The pedestal under our harvesting arm is an open steel frame with electronics inside. Each long side needs a removable cover against drips, leaves and hands.

Measure forward from the frame's rear face and down from the pedestal's top.

- M5 threads in the frame's side: 22 mm down at 40, 480 and 920 mm forward; 157 mm down at 20 and 835 mm.
- The front cover's edge is at 970 mm.
- The back cover is 2 mm thick, lies on the frame's rear face and ends just inside the side cover's plane.
- A bottom member that may stay visible begins 196 mm down. Water must be able to run out below.

The cover takes a knock from a crate but no steady load. It comes off for service, so one person should handle it easily. Both sides use the same piece: 100 a year.

All five threads lie in one plane, so a flat sheet will do and nothing has to be folded. It is 2 mm 5052, laser cut and powder coated: stiff enough for a knock between its screws, and only 1 kg.

The sheet is 971 x 195 mm. In front it leaves a 1 mm gap to the front cover, so either comes off alone. At the rear it runs 2 mm past the frame and hides the back cover's edge. Below it ends 1 mm above the bottom member, where water can run out.

Three screws hold the upper edge and two the legs, and a welded frame is easily 1 mm out between its upper member and its legs. The usual 5.5 mm hole leaves an M5 screw only 0.25 mm each way, which would share out no more than 0.5 mm. So all five holes are 6.5 mm: that gives 0.75 mm each way, so the sheet can shift to share out up to 1.5 mm between the upper screws and the legs', and a 9.5 mm button head still covers the hole. The corners are rounded by 1.5 mm for the hands that lift it off. Since the sheet is flat and the holes go straight through, it turns over to fit the other side.

The part in FreeCAD (millimetres):

```python
"""Side cover, drawn lying flat.

x runs to the rear, and the frame's rear face is at x = 440; y runs up, and the pedestal's top is at y = 587.
In the names below, Y stands for this x and Z for this y.
"""

import FreeCAD as App
import Part
from FreeCAD import Vector

SHEET = 2
WIDE_HOLE = 6.5  # for M5: takes up what the welded frame is out
PEDESTAL_Y1 = 440
COVER_Z, TOP_Z = 392, 587
POST_TUBE = (40, 40, 2)
SILL_TUBE = POST_TUBE
HIGH_SILL_Z = TOP_Z - SHEET - SILL_TUBE[1] / 2
ARM_Y = -475
ARM_PLATE_BOLTS = 160
LEG_Y = (ARM_Y - ARM_PLATE_BOLTS / 2, ARM_Y + ARM_PLATE_BOLTS / 2, PEDESTAL_Y1 - SILL_TUBE[0] / 2)
COVER_JOINT_Y = -530
SILL_SCREW_Y = (-620, -480, -40, 400)
LEG_SCREW_Z = 430


def cover_screws(front):
    points = [(y, HIGH_SILL_Z) for y in SILL_SCREW_Y] + [(y, LEG_SCREW_Z) for y in LEG_Y]
    return [p for p in points if (p[0] < COVER_JOINT_Y) == front]


def make_side_cover():
    y0, y1 = COVER_JOINT_Y + 1, PEDESTAL_Y1 + SHEET
    cover = Part.makeBox(y1 - y0, TOP_Z - COVER_Z, SHEET, Vector(y0, COVER_Z, 0))
    cover = cover.makeFillet(1.5, [e for e in cover.Edges if e.BoundBox.ZLength > SHEET / 2])
    holes = [Part.makeCylinder(WIDE_HOLE / 2, SHEET + 2, Vector(y, z, -1)) for y, z in cover_screws(False)]
    return cover.cut(Part.makeCompound(holes))


result = make_side_cover()
Part.show(result)
```
